Swivelling housing for a toy's two drive wheels. Datum: the floor on the vertical swivel axis, x along the wheels' axle, in mm.
- Base: a well that narrows to 31.4; above it a greased journal that narrows from 5.2 at z 21 to 4.9 at z 34.1. A gear turns above z 34.2.
- Thrust washer: 10 × 5.3 × 1, under the journal at z 20 to 21.
- Spindle: comes down the axis, 2.6 across, with a pinion 6.4 across below z 18.3.
- Axle: 2 mm, 22 long, at z 9. Wheels of 18 turn on it; their hubs end at x ±9.
- Bottom cover: meets at z 9, with 2.3 × 8 screws coming up at y ±10.

It turns endlessly and must swing with little friction. A child who leans on the toy and shoves it puts 11 N sideways on the wheels at the floor. Yearly need: 200,000.

The shove bends the pivot, so I size that first. It is a tube 5 mm across with a 2.7 mm bore for the spindle. At the journal's lower end, 21.5 mm above the floor, 11 × 21.5 = 240 N mm over 11 mm³ is 22 MPa, about half of what ABS bears. A thicker pivot would be stronger but would rub at a larger radius, and the housing must swing easily.

Pivot and housing are one ABS moulding, so nothing can work loose between them. The pivot narrows upward by 0.6 degrees a side, which follows the journal and lets it leave the mould. The spindle's bore is close only over its lowest 3 mm and widens above.

The housing is 30 mm across, which leaves 0.7 mm all round in the well. Two walls carry the axle in half bores of 2.1 mm; the cover closes them from below. Their inner faces lie 0.2 mm outside the hubs and take the axle's end thrust.

The part in FreeCAD (millimetres):

```python
"""Turret cage."""

from math import radians, tan
import FreeCAD as App
import Part
from FreeCAD import Vector

WALL = 1.5
PLAY = 0.2
CORE_DRAFT = 0.6
PILOT_D = 1.9
BOSS_D = 5
SPIGOT = 1
SHAFT_D = 2
STEP_D = 2.6
RUN_D = 2.1
CROWN_ROOT = 3.3
CROWN_WEB = 1.2
WHEEL_D = 18
WHEEL_W = 4
WHEEL_BOSS = 0.5
AXLE_L = 22
AXLE_Z, WHEEL_X = WHEEL_D / 2, CROWN_ROOT + CROWN_WEB + WHEEL_W / 2
BEARING_X = WHEEL_X + WHEEL_W / 2 + WHEEL_BOSS + PLAY  # the face that takes the crown gear's thrust
CAGE_D = 30
CAGE_TOP_Z = 20
CAGE_SCREW_Y = 10
PIVOT_D = 5
PIVOT_TOP_Z = 33.8
UP = Vector(0, 0, 1)
DOWN = Vector(0, 0, -1)
AFT = Vector(0, 1, 0)
LEFT = Vector(1, 0, 0)
SIDES = (1, -1)


def slope(angle):
    return tan(radians(angle))


def boss(places, way, d, length, draft=CORE_DRAFT):
    """Round features, d across at each place, that narrow along way."""
    return [Part.makeCone(d / 2, d / 2 - length * slope(draft), length, at, way) for at in places]


def turned(points):
    """A profile of (radius, height), revolved about the z axis."""
    corners = [Vector(x, 0, z) for x, z in points]
    face = Part.Face(Part.makePolygon(corners + corners[:1]))
    return face.revolve(Vector(0, 0, 0), UP, 360)


def pilots(places, way, depth, d=PILOT_D):
    """Blind holes for the tapping screws, with a lead-in."""
    return boss(places, way, d, depth) + boss(places, way, d + 0.5, 0.4, 40)


def axle_bearings(length):
    """Two walls outside the wheels carry the axle in half bores, and stop the wheels' hubs."""
    top = AXLE_Z + length
    near, far = WALL / 2, WALL / 2 + length * slope(CORE_DRAFT)
    walls = []
    for s in SIDES:
        x, y = s * (BEARING_X + WALL / 2), -CAGE_D / 2
        outline = Part.makePolygon([
            Vector(x - near, y, AXLE_Z), Vector(x + near, y, AXLE_Z),
            Vector(x + far, y, top), Vector(x - far, y, top), Vector(x - near, y, AXLE_Z),
        ])
        walls.append(Part.Face(outline).extrude(AFT * CAGE_D))
    return walls + boss([Vector(0, s * CAGE_SCREW_Y, top) for s in SIDES], DOWN, BOSS_D + 0.2, length)


def pivot_d(z):
    """The turret's pivot narrows upward with its draft."""
    return PIVOT_D - 2 * (z - CAGE_TOP_Z) * slope(CORE_DRAFT)


r, run, low = CAGE_D / 2, (STEP_D + RUN_D - SHAFT_D) / 2, CAGE_TOP_Z - WALL
cage = turned([(0, AXLE_Z), (r, AXLE_Z), (r - 0.15, CAGE_TOP_Z - 1.2), (r - 1, CAGE_TOP_Z - 0.3), (5, CAGE_TOP_Z - 0.3), (5, CAGE_TOP_Z), (PIVOT_D / 2, CAGE_TOP_Z),
               (pivot_d(PIVOT_TOP_Z - 0.3) / 2, PIVOT_TOP_Z - 0.3), (pivot_d(PIVOT_TOP_Z) / 2 - 0.3, PIVOT_TOP_Z), (0, PIVOT_TOP_Z)])

core = boss([Vector(0, 0, AXLE_Z)], UP, CAGE_D - 2.6, CAGE_TOP_Z - WALL - AXLE_Z)[0]
cage = cage.cut(core.cut(axle_bearings(CAGE_TOP_Z - AXLE_Z)))

cage = cage.cut(turned([(0, low), (run + 0.15, low), (run, low + 0.25), (run, low + 3), (run + 0.15, PIVOT_TOP_Z), (0, PIVOT_TOP_Z)]))  # the spindle's bearing, relieved above
cage = cage.cut(Part.makeCylinder(RUN_D / 2, AXLE_L, Vector(-AXLE_L / 2, 0, AXLE_Z), LEFT))

screws = [Vector(0, s * CAGE_SCREW_Y, AXLE_Z) for s in SIDES]
cage = cage.fuse(boss(screws, DOWN, BOSS_D, SPIGOT, draft=6)).removeSplitter()
cage = cage.cut(pilots([at + DOWN * SPIGOT for at in screws], UP, 9))

result = cage.removeSplitter()
Part.show(result)
```
